Hung from the forearm of a handling arm, this part carries a brake that presses on an 88 mm drum. Datums are the drum's upright axis and the flat underside of the forearm, a 60 mm square tube whose 7 mm corners leave 46 mm flat. The drum's middle is 62 mm below the underside. The brake cylinder, 75.5 mm square, points at it along the forearm with its front face 88 mm from the axis. Between cylinder and part lies the 12 mm flange of a guide, whose 52 mm spigot passes on toward the drum, and four M6 screws at ±28.25 mm reach 19 mm beyond the flange. The brake pushes back with 2.6 kN. A sheet guard, 96.6 mm wide inside, wraps round it all and is held by an M5 screw on each side, 12 mm below the underside and 66 mm from the axis. Indoor use, 40 a year.

The cylinder has to hang stiffly and point straight at the drum, so this is a thick plate, laser-cut from S235 and welded up under the forearm. The guide's seat and the threads are made after welding, since the weld would tilt them.

The plate is 20 mm thick, enough for the screws' 19 mm of thread, and its drum side stays 12 mm clear of the rim. At the weld the brake bends it with 2.6 kN × 62 mm = 161 N m, which is about 53 MPa over the 46 mm that lie flat on the forearm.

The plate's own width of 96 mm fills the guard with 0.3 mm on each side, and the guard's M5 screws go straight into the plate's edges. It reaches 100 mm down, just enough to back the whole cylinder.

The model, in build123d:

```python
"""Wrist brake plate. y runs downward, with the forearm's underside at y = 80; z = 0 is the drum side, 56 mm from the drum's axis."""

from build123d import *

BRAKE_BOLT = 28.25
BRAKE_BOLTS = [(x, y) for x in (-BRAKE_BOLT, BRAKE_BOLT) for y in (-BRAKE_BOLT, BRAKE_BOLT)]
GUIDE_D = 52
BRAKE_PLATE_T = 20
DRUM_L = 28
SWIVEL_THREAD = (113, 128)
DRUM_Z = SWIVEL_THREAD[1] + DRUM_L / 2
BRAKE_PLATE_ENDS = (40, 180)
FOREARM_SIDE = 60
WRIST_RISE = 20
GUARD_R = 48
GUARD_SCREW_DOWN = 12
PITCH = {3: 0.5, 4: 0.7, 5: 0.8, 6: 1, 8: 1.25, 10: 1.5, 12: 1.75, 16: 2}
DOWN = (0, 0, -1)
LOW = (Align.CENTER, Align.CENTER, Align.MIN)


def toward(point, way, x=None):
    """A place whose z axis points that way."""
    return Plane(origin=point, x_dir=x, z_dir=way).location


def drill(d, depth, points, way=DOWN, tip=False):
    with Locations(*[toward(p, way) for p in points]):
        Cylinder(d / 2, depth, align=LOW, mode=Mode.SUBTRACT)
        if tip:
            with Locations((0, 0, depth)):
                Cone(d / 2, 0, 0.3 * d, align=LOW, mode=Mode.SUBTRACT)


def tap(m, depth, points, way=DOWN):
    """Blind tapped holes, with the core drill's run-out."""
    drill(m - PITCH[m], depth + 2 * PITCH[m], points, way, tip=True)
    drill(m, depth, points, way)


def brake_seat(x, y, t=BRAKE_PLATE_T):
    """Holes for a brake's guide and screws, in a plate that lies on z = 0."""
    drill(GUIDE_D, t, [(x, y, t)])
    drill(6, t, [(x + a, y + b, t) for a, b in BRAKE_BOLTS])


UNDER_FOREARM = WRIST_RISE + FOREARM_SIDE  # y of the forearm's underside, the plate's welded edge

with BuildPart() as plate:
    with Locations((0, UNDER_FOREARM)):
        Box(2 * GUARD_R, BRAKE_PLATE_ENDS[1] - UNDER_FOREARM, BRAKE_PLATE_T, align=(Align.CENTER, Align.MIN, Align.MIN))
    brake_seat(0, DRUM_Z)
    for side in (-1, 1):
        tap(5, 11, [(side * GUARD_R, UNDER_FOREARM + GUARD_SCREW_DOWN, BRAKE_PLATE_T / 2)], (-side, 0, 0))

result = plate.part
```
